The cable plug of an optical module pushes its ferrule back with 12 N, steadily for years, and this part passes that force into the metal base. Datum: nose face (y), port axis (z). The ferrule is 6.4 x 2.5 from y 10.6, with a collar 7.0 x 3.0 at y 13.6 to 14.6 and a 0.25 steel plate behind it. Two pin ends, 0.7 thick at x ±2.3, reach y 15.5, and fibres leave rearward within x ±1.6. The base offers a pocket 9.45 wide at its top and 9.3 at its floor, z -2.45, with a rear wall at about y 16.94 that has a gate 4.8 wide. A lid closes it at z 2.25. In front, the port's socket leaves the ferrule's sides unguided, with windows 9.8 wide and 2.6 high from y 10.8. Temperature: 0 to 70 °C. Quantity: 50,000 a year.

A steady load in the warm asks for a plastic that hardly creeps, so I mould this in PPS with 40% glass.

A seat 7.2 wide takes collar and steel plate from above, closely along the axis, since any play there moves the ferrule's face. Behind it the rear wall, about 2 thick, bears on the base on both sides of the gate. Pockets in it clear the pin ends, and a slot 3.8 wide, open at the top, lets the retainer come up around fibres that are already fixed.

Two prongs, 1.3 wide and 2.3 high, reach forward to y 10.7 through the socket's windows. They guide the ferrule's sides with 0.1 of play, where nothing else does. The mould parts through the middle of the prongs, and the body's outer faces draft both ways from there. The prongs, only 1.15 deep in each half, are straight.

The part in FreeCAD (millimetres):

```python
"""Retainer."""

import math

import FreeCAD as App
import Part
from FreeCAD import Vector

DRAFT, FINE_DRAFT = 1.0, 0.5
CATCH_Y = 2.3
MT_W = 6.4
MT_L, COLLAR_W, COLLAR_H, COLLAR_L = 4.0, 7.0, 3.0, 1.0  # the short type for transceivers
MT_Y = CATCH_Y + 8.3
MT_END = MT_Y + MT_L
PIN_PITCH = 4.6
KEEPER_T = 0.25
KEEPER_GAP = 3.2
RETAINER_W, PRONG_H = 9.2, 2.3
RETAINER_Z, RETAINER_END = (-2.4, 2.2), MT_END + 2.3


def wedge(w, l, h, dx, dz):
    """A wedge standing on the XZ plane, its sides leaning in by dx and dz over the height h."""
    return Part.makeWedge(
        -w / 2, 0, -l / 2, -l / 2 + dz, -w / 2 + dx,
        w / 2, h, l / 2, l / 2 - dz, w / 2 - dx,
    )


def block(w, ys, z0, z1, r=0, draft=DRAFT):
    """A drafted block, w wide between ys, from z0 to z1."""
    l, h = ys[1] - ys[0], abs(z1 - z0)
    inset = h * math.tan(math.radians(draft))
    if r:
        # Two crossed wedges with a cone in each corner
        cones = [
            Part.makeCone(r, r - inset, h, Vector(x, 0, z), Vector(0, 1, 0))
            for x in (r - w / 2, w / 2 - r)
            for z in (r - l / 2, l / 2 - r)
        ]
        solid = wedge(w, l - 2 * r, h, inset, 0)
        solid = solid.multiFuse([wedge(w - 2 * r, l, h, 0, inset)] + cones).removeSplitter()
    else:
        solid = wedge(w, l, h, inset, inset)
    solid.rotate(Vector(0, 0, 0), Vector(1, 0, 0), 90 if z1 > z0 else -90)
    solid.translate(Vector(0, sum(ys) / 2, z0))
    return solid


collar, back = MT_END - COLLAR_L, MT_END + KEEPER_T
prong_w = (RETAINER_W - MT_W) / 2 - 0.1

# Prongs flank the ferrule and stand in the socket's windows
prongs = []
for x in (-RETAINER_W / 2, RETAINER_W / 2 - prong_w):
    prong = Part.makeBox(
        prong_w, collar + 1 - (MT_Y + 0.1), PRONG_H, Vector(x, MT_Y + 0.1, -PRONG_H / 2)
    )
    long_edges = [e for e in prong.Edges if abs(e.tangentAt(e.FirstParameter).y) > 0.9]
    prongs.append(prong.makeFillet(0.3, long_edges))

retainer = block(RETAINER_W, (collar, RETAINER_END), 0, RETAINER_Z[0])
retainer = retainer.fuse(block(RETAINER_W, (collar, RETAINER_END), 0, RETAINER_Z[1]))
retainer = retainer.multiFuse(prongs).removeSplitter()

# Seat for collar and keeper, room for the pins' heads, slot for the fibres
retainer = retainer.cut(
    block(COLLAR_W + 0.2, (collar - 0.04, back + 0.03), RETAINER_Z[1], -COLLAR_H / 2, draft=FINE_DRAFT)
)
retainer = retainer.cut(block(PIN_PITCH + 1, (MT_END, MT_END + 1.1), RETAINER_Z[1], -0.6, r=0.2))
retainer = retainer.cut(block(KEEPER_GAP + 0.6, (MT_END, RETAINER_END + 1), RETAINER_Z[1], -0.8))

result = retainer.removeSplitter()
Part.show(result)
```
